- Body of a swivelling two-wheel drive. It holds both motors and both wheel axles.
- Datum: floor on the swivel axis; x along travel, with the front at -x; y across. Millimetres.
- Wheel axles: M12 studs at x 0, z 62.5, one on each side. Each wheel carries 180 N, 41 outside the wall.
- Motors: 160 long, gearheads 75 square, pilot 28 in diameter, four M5 on a 58 square. Shaft axes at x ±77.4, z 62.5, facing opposite sides.
- The chains pull 164 N and need tensioning along x.
- Kingpin: head 40 in diameter comes from above. A separate yoke, 50 long, is welded under the top round it.
- Steering stop: M8 screw at y -37 in the top.
- Fixed housing above at z 111; the box rocks 2.3° about x.
- Three leads enter from above with plugs that need a 35 hole. One leaves at the front. A cable tie holds all three to a side wall.
- Wheel guards on both end walls, and a guide sensor's bracket on the front one: M5 screws at y ±24, z 72 and 90, in clinch nuts.
- 300 a year.

Two motors of 160 mm fit head to tail across a box 170 mm wide, which leaves 164 mm inside. Along x, two gearheads with the kingpin between them need 230 mm, so the box is 240 mm long. It is an inverted tray: a top at z = 108 mm and four walls down to z = 20 mm.

The wheels hang outside the side walls and try to bend them. I use 3 mm S355. The corners stay open, so the end walls only stiffen the top, and each side hangs from its bend alone. 180 N at 42.5 mm from the wall's middle gives 7.65 N m; over 100 mm of the bend that is 51 MPa, against a yield strength of 355 MPa.

Each motor's pilot rises into a slot open at the bottom, so the motor goes in from below. Its four screw slots are 3 mm longer than wide, which sets the chain's tension.

The blank is laser-cut and bent four times. The 12.2 mm axle holes are drilled after bending, so that both wheels lie in line. A 42 mm hole clears the kingpin's head as the box rocks. It is powder coated with the yoke welded in.

The part in build123d (millimetres):

```python
"""Wheel box."""

from build123d import *

SHEET = 3
CLINCH = {5: (6.4, 8.7, 2), 6: (8.7, 11, 4)}  # self-clinching nuts by thread: hole, body, height
CABLE_HOLE = 20
PLUG_HOLE = 35
WHEEL_D = 125
AXLE_Z = WHEEL_D / 2
BOX_L, BOX_W, BOX_TOP, BOX_BOTTOM = 240, 170, 108, 20
CHAIN_C = 77.37
MOTOR_HOLES = 58
GUARD_SCREW_Y = 24
GUARD_SCREW_Z = (72, 90)
KINGPIN_HEAD = 40
STOP_R = 37
LOOP_OUT = (-45, 54)
NOSE_Z = 83
TIE_BRIDGE = 10
TIE_SLOT = (3, 6)
BOX_TIE = (-8, BOX_W / 2 - SHEET, 84)
CENTRED = (Align.CENTER, Align.CENTER)
UP = (*CENTRED, Align.MIN)
X, Y, Z = Vector(1, 0, 0), Vector(0, 1, 0), Vector(0, 0, 1)
SIDES = (-1, 1)


def at(point, z=Z, x=None):
    """A place whose z axis, and x axis if given, point these ways."""
    z = Vector(z)
    return Plane(Vector(point), x or (Y if abs(z.X) > 0.9 else X), z).location


def outline(*corners):
    """A face through corners (x, y) or (x, y, radius)."""
    face = Face(Wire.make_polygon([c[:2] for c in corners]))
    for c in corners:
        if len(c) > 2 and c[2]:
            face = face.fillet_2d(c[2], [face.vertices().sort_by_distance((*c[:2], 0))[0]])
    return face if face.normal_at().Z > 0 else -face


def bent(t, *line):
    """The section of sheet t thick that lies to the left of a line of corners, bent to an inside radius of 1 t, or 1.25 t from 3 mm."""
    r = t if t < 3 else 1.25 * t
    points = [Vector(p) for p in line]
    ways = [(b - a).normalized() for a, b in zip(points, points[1:])]
    near, far = [], []
    for p, a, b in zip(points, [ways[0], *ways], [*ways, ways[-1]]):
        q = p + Z.cross(a + b) * (t / (1 + a.dot(b)))
        turn = round(a.cross(b).Z, 6)
        near.append((p.X, p.Y, turn and (r + t if turn > 0 else r)))
        far.append((q.X, q.Y, turn and (r if turn > 0 else r + t)))
    return outline(*near, *far[::-1])


def drilled(diameter, depth, points, way=-Z):
    """Plain holes that start at the points and run that way."""
    return [Solid.make_cylinder(diameter / 2, depth, Plane(Vector(p), z_dir=way)) for p in points]


def pan(length, width, height, t, ends=None, seam=0.3):
    """A folded tray on z = 0 with relieved, open corners; ends: the height of the walls across x, and seam: how far they stay from the others."""
    ends, corner = ends or height, (2 if t < 3 else 2.25) * t + 1
    with BuildPart() as tray:
        extrude(Plane.XZ * bent(t, (-length / 2, ends), (-length / 2, 0), (length / 2, 0), (length / 2, ends)), width / 2 - corner, both=True)
        extrude(Plane.YZ * bent(t, (-width / 2, height), (-width / 2, 0), (width / 2, 0), (width / 2, height)), length / 2 - corner, both=True)
        with Locations(*[(s * (length - t) / 2, 0, corner) for s in SIDES]):
            Box(t, width - 2 * t - 2 * seam, ends - corner, align=UP)
        with Locations(*[(0, s * (width - t) / 2, corner) for s in SIDES]):
            Box(length - 2 * t - 0.6, t, height - corner, align=UP)
    return tray.part


def tie_slots():
    """A pair of slots for a tie round a bundle that runs along the sketch's y, which is x in the box."""
    with BuildSketch(mode=Mode.PRIVATE) as slots:
        with GridLocations(TIE_BRIDGE + TIE_SLOT[0], 0, 2, 1):
            Rectangle(*TIE_SLOT)
    return slots.sketch


MOTOR_SCREWS = [(-CHAIN_C + a * MOTOR_HOLES / 2, AXLE_Z + b * MOTOR_HOLES / 2) for a in SIDES for b in SIDES]
GUARD_SCREWS = [(s * GUARD_SCREW_Y, z) for s in SIDES for z in GUARD_SCREW_Z]

with BuildPart() as box:
    add(at((0, 0, BOX_TOP), -Z) * pan(BOX_L, BOX_W, BOX_TOP - BOX_BOTTOM, SHEET))
    for s in SIDES:  # each motor rises into a slot, and slides along x to tension its chain
        with BuildSketch(Plane((0, s * BOX_W / 2, 0), (-s, 0, 0), (0, s, 0))):
            with Locations(*MOTOR_SCREWS):
                SlotOverall(8.5, 5.5)
            with Locations((-CHAIN_C, AXLE_Z - 30)):
                SlotCenterToCenter(60, 32, rotation=90)
            with Locations((0, AXLE_Z)):
                Circle(6.1)
        extrude(amount=-SHEET, mode=Mode.SUBTRACT)
        add(drilled(CLINCH[5][0], SHEET, [(s * BOX_L / 2, y, z) for y, z in GUARD_SCREWS], -s * X), mode=Mode.SUBTRACT)
    add(drilled(CABLE_HOLE, SHEET, [(-BOX_L / 2, 0, NOSE_Z)], X), mode=Mode.SUBTRACT)
    extrude(Plane(BOX_TIE, Z, Y) * tie_slots(), SHEET, mode=Mode.SUBTRACT)
    for d, points in ((KINGPIN_HEAD + 2, [(0, 0)]), (8.5, [(0, -STOP_R)]), (PLUG_HOLE, [LOOP_OUT])):
        add(drilled(d, SHEET, [(*p, BOX_TOP) for p in points]), mode=Mode.SUBTRACT)

result = box.part
```
